One upright shaft drives both the spreading disc and the agitator of a drone's granule spreader. 500 a year. Heights in mm from the shaft's lower end:

- 0 to 20: disc hub, with a 10 mm bore and two flats 8 apart, held by an M5 screw from below.
- 52 to 60 and 94 to 102: ball bearings, 10 mm bore. The shaft must not move endways by more than a few tenths.
- 68 to 88: toothed pulley, 12 mm bore, with an M4 set screw at 72. The belt pulls sideways with about 200 N at 82.
- 104.5 to 111.5: lip seal for a 10 mm shaft.
- 112.5 to 127: gearbox input, with the same bore and flats as the disc hub.

Torque is 3.5 N m, and 7 N m at peak, at up to 1,300 rpm. Fertiliser dust and water reach both ends.

Fertiliser rules out plain steel, and the shape is round, so I turn it from stainless 303, which cuts well.

The shaft is 10 mm at both ends and 12 mm between the bearings. The two steps are the shoulders that locate it, with 0.2 mm of play at the upper one. The thicker middle also fits the pulley and carries the belt's pull: 200 N between bearings 42 mm apart gives 2 N m, or 12 MPa.

Flats 8 mm apart drive the disc over the lowest 20 mm and the gearbox from 112 to 126 mm. Between them the shaft stays round for the seal's lip. A flat 9 mm long, centred at 72 mm, takes the pulley's set screw.

The weakest section is the foot, with its flats and the M5 thread. Taken as an 8 mm bar with a 5 mm hole, 7 N m gives 82 MPa of shear, which 303 bears.

CAD program (build123d, mm):

```python
"""Disc shaft. Its lower end stands at z = 52, and +z points up."""

import math
from build123d import *

PITCH = {3: 0.5, 4: 0.7, 5: 0.8, 6: 1, 8: 1.25}
BELT_Z = 129.5
DISC_Z = 52
DRIVE_AF = 8
DISC_BEARING = (10, 26, 8, 15.1)
DISC_BEARING_Z = (104, 146)
SPINDLE_THREAD, SPINDLE_Z = 13.5, (DISC_Z, DISC_Z + 20, 164, 178)  # foot, the ends of the flats for the disc and for the gearbox, top


def outline(corners, inset=0, z=0):
    """A face from corners (x, y, radius) that run anticlockwise, its sides moved in by inset."""
    points, ends = [Vector(c[0], c[1], z) for c in corners], []
    for k, corner in enumerate(corners):
        come, go = (points[k] - points[k - 1]).normalized(), (points[(k + 1) % len(points)] - points[k]).normalized()
        turn = math.atan2(come.cross(go).Z, come.dot(go))
        inward = Vector(0, 0, 1).cross(come + go).normalized()
        tip = points[k] + inward * (inset / math.cos(turn / 2))
        r = max(corner[2] - inset * math.copysign(1, turn), 0.5) if len(corner) > 2 and corner[2] else 0
        run = r * abs(math.tan(turn / 2))
        ends.append((tip - come * run, tip + inward * math.copysign(r / math.cos(turn / 2) - r, turn), tip + go * run))
    edges = []
    for k, (start, middle, end) in enumerate(ends):
        if (end - start).length > 1e-6:
            edges.append(Edge.make_three_point_arc(start, middle, end))
        if (ends[(k + 1) % len(ends)][0] - end).length > 1e-6:
            edges.append(Edge.make_line(end, ends[(k + 1) % len(ends)][0]))
    return Face(Wire(edges))


def oblong(x0, x1, y0, y1, r=0):
    return [(x0, y0, r), (x1, y0, r), (x1, y1, r), (x0, y1, r)]


def rod(at, way, d, length):
    return Solid.make_cylinder(d / 2, length, Plane(at, z_dir=way))


def drill(points, way, d, depth):
    add([rod(p, way, d, depth) for p in points], mode=Mode.SUBTRACT)


def tap(points, way, d, depth):
    """Blind threads, with the core hole three pitches deeper."""
    drill(points, way, d, depth)
    drill(points, way, d - PITCH[d], depth + 3 * PITCH[d])


def spun(profile):
    """The half section of a round piece, from (radius, z), to be revolved about Z."""
    return Face(Wire.make_polygon([(r, 0, z) for r, z in profile]))


UP = (0, 0, 1)
PULLEY_SCREW_Z = -5.5
PULLEY_FLAT = 5.5
FLAT_L = 9
SPINDLE_PROFILE = [(0, SPINDLE_Z[0]), (4.7, SPINDLE_Z[0]), (5, SPINDLE_Z[0] + 0.5), (5, DISC_BEARING_Z[0] + DISC_BEARING[2]), (6, DISC_BEARING_Z[0] + DISC_BEARING[2]), (6, DISC_BEARING_Z[1] - 0.2),
                   (5, DISC_BEARING_Z[1] - 0.2), (5, SPINDLE_Z[3] - 0.5), (4.7, SPINDLE_Z[3]), (0, SPINDLE_Z[3])]

foot, disc, gearbox, top = SPINDLE_Z
with BuildPart() as shaft:
    revolve(spun(SPINDLE_PROFILE))
    for x0, x1 in ((-8, -DRIVE_AF / 2), (DRIVE_AF / 2, 8)):
        for z0, z1 in ((foot, disc), (gearbox, top)):
            extrude(outline(oblong(x0, x1, -8, 8), z=z0), z1 - z0, mode=Mode.SUBTRACT)
    extrude(outline(oblong(-8, 8, PULLEY_FLAT, 8), z=BELT_Z + PULLEY_SCREW_Z), FLAT_L / 2, both=True, mode=Mode.SUBTRACT)
    tap([(0, 0, foot)], UP, 5, SPINDLE_THREAD)

result = shaft.part
```
